Design the cover for the aerial at the tip of a glider's antenna. The aerial is a potted cylinder of Ø23.6 with a round end. It stands on a Ø23.6 spigot 24 mm long, whose shoulder is Ø27; measured from that shoulder, the aerial's tip is at 194.3 mm. The cover must let radio through from 0.4 to 1.6 GHz. It sees seawater at 10 MPa on each dive, then sun and waves at the surface, with up to 10 N sideways at its tip. Forty are needed a year.

A hollow cap at 10 MPa would need a heavy wall, so I leave nothing hollow. The bore is Ø24 with a round end at 194.5 mm, which follows the aerial with 0.2 mm to spare, and glue fills that gap. The sea then presses on a solid body.

The wall is 5.5 mm along the sides and over the tip, which makes the cover Ø35 and 200 mm long. At the mouth it narrows through an arc to Ø28, only 0.5 mm proud of the shoulder. If the 2 mm wall there took the whole wave load alone, 10 N × 200 mm would give 2 MPa; the spigot inside shares it.

PA12 lets radio pass, where metal would not. Printed from powder, it needs no mould and no core for the long blind bore. Black paint finishes it.

The part in build123d (millimetres):

```python
"""Radome. The potted aerial and its glue fill it, so no air is left for the sea to crush."""

import math
from build123d import *

ANTENNA_L = 900
COLLAR_D, COLLAR_FROM, COLLAR_L, COLLAR_SPIGOT = 27, 605, 95, 24
RADOME_D = 35
RADOME_L = ANTENNA_L - COLLAR_FROM - COLLAR_L


def sketch(path, plane=Plane.XY):
    """A closed outline. A point with a third number is reached by an arc of that radius, anticlockwise if positive."""
    with BuildSketch(plane) as outline:
        with BuildLine():
            for a, b in zip([path[-1], *path], path):
                if len(b) == 3:
                    RadiusArc(a[:2], b[:2], -b[2])
                elif math.dist(a[:2], b) > 1e-6:
                    Line(a[:2], b)
        make_face()
    return outline.sketch


def section(path):
    """Half the section of a round piece, as (radius, z)."""
    return sketch(path, Plane.XZ)


r, inner = RADOME_D / 2, COLLAR_SPIGOT / 2
wall = [(inner, 0), (COLLAR_D / 2 + 0.5, 0), (r, 10, 15), (r, RADOME_L - r), (0, RADOME_L, r), (0, RADOME_L - r + inner), (inner, RADOME_L - r, -inner)]
with BuildPart() as radome:
    revolve(section(wall), Axis.Z)

result = radome.part
```
